In a surge protector base, this part joins a screw terminal to the circuit board. Heights count from the board's top, distances from the screw's axis; "ahead" is toward the wire entry.

- Screw: flat 2.3 mm point at height 9.6 mm, up to 1,390 N.
- Wire: pressed up at 8.6 mm by a closed cage, 4.4 mm long, centred on the axis, its window 3.1 mm wide, 4.9 mm high. The cage must go on from ahead and stay.
- Supports, at 8.6 mm: a saddle 2.4-3.2 mm behind, rear edge rounded 0.5 mm; two posts 2.4-3.4 mm ahead, 2.8 mm apart. Screwdriver push: 60 N.
- Board: 1.6 mm thick, 2 mm hole 4 mm behind.
- Room: 4.55 mm behind to 3.45 mm ahead, 4.4 mm wide, but from the saddle back 2.8 mm, at the board 2.6 mm.
- Current: 300 mA, and 10 kA surges (1,400 A²s).
- 600,000 a year.

Screw and wire bear on opposite faces 1 mm apart, so a 1 mm strip with one bend does the job. At 600,000 a year it is stamped in a progressive die, from half-hard brass C260 (yield about 360 MPa), and tin plated for soldering.

The tongue, 2.6 mm wide, leaves 0.25 mm a side in the cage. Alone it would drop between the posts, so the last 1 mm widens to 4 mm and rests 0.6 mm on each. The cage passes it on its side (4.9 mm) and, turned upright (3.1 mm), stays on.

The screwdriver's push gives (60 x 4.8/4)/(2.6 x 1²/6) = 166 MPa, about half the brass's yield. The screw's point gives 1,390/4.15 = 335 MPa, near yield; denting is to be tested.

The bend's 0.8 mm inside radius clears the saddle's edge. The leg narrows to 1.5 mm, 1.8 mm across corners, for the hole, and stands 0.9 mm out below. A surge warms it by 0.062 x 1,400/(1.5² x 3.2) = 12 °C.

The model, in OpenSCAD:

```openscad
// Short bar. The origin is on the screw's axis, 5.6 mm above the board's top; x points ahead, z up.

$fn = 96;

WIRE_Z = 13.2;
TRAVEL = 3;
BAR_T = 1;
BAR_W = 2.6;
BAR_R = 0.8;
BAR_TIP = 3.4;
BAR_LEG = -4;
BAR_PIN = 1.5;
BAR_HEAD = [1, 4];
BAR_TOP = TRAVEL + BAR_T;
BOARD_T = 1.6;
BOARD_Z = 6;
PIN_L = 2.5;
BOARD_TOP = BOARD_Z + BOARD_T;

rise = 0;
eps = 0.01;

function arc(centre, radius, from, to) =
    let (n = $fn / 4)
    [for (i = [0 : n])
        let (a = from + (to - from) * i / n)
        centre + radius * [cos(a), sin(a)]];

// The section of bent strip: from the tip, round the bend and down the leg.
module strip(tip, leg, top, thickness, radius) {
    outer = radius + thickness;
    centre = [leg - thickness / 2 + outer, top - outer];
    polygon(concat(
        [[tip, top]],
        arc(centre, outer, 90, 180),
        [[leg - thickness / 2, 0], [leg + thickness / 2, 0]],
        arc(centre, radius, 180, 90),
        [[tip, top - thickness]]
    ));
}

module bar() {
    pin = WIRE_Z + rise + PIN_L - BOARD_TOP;

    rotate([90, 0, 0])
        linear_extrude(BAR_W, center = true)
            strip(BAR_TIP, BAR_LEG, BAR_TOP, BAR_T, BAR_R);

    translate([BAR_TIP - BAR_HEAD[0], -BAR_HEAD[1] / 2, TRAVEL])
        cube([BAR_HEAD[0], BAR_HEAD[1], BAR_T]);

    translate([BAR_LEG - BAR_T / 2, -BAR_PIN / 2, -pin])
        cube([BAR_T, BAR_PIN, pin + eps]);
}

bar();
```
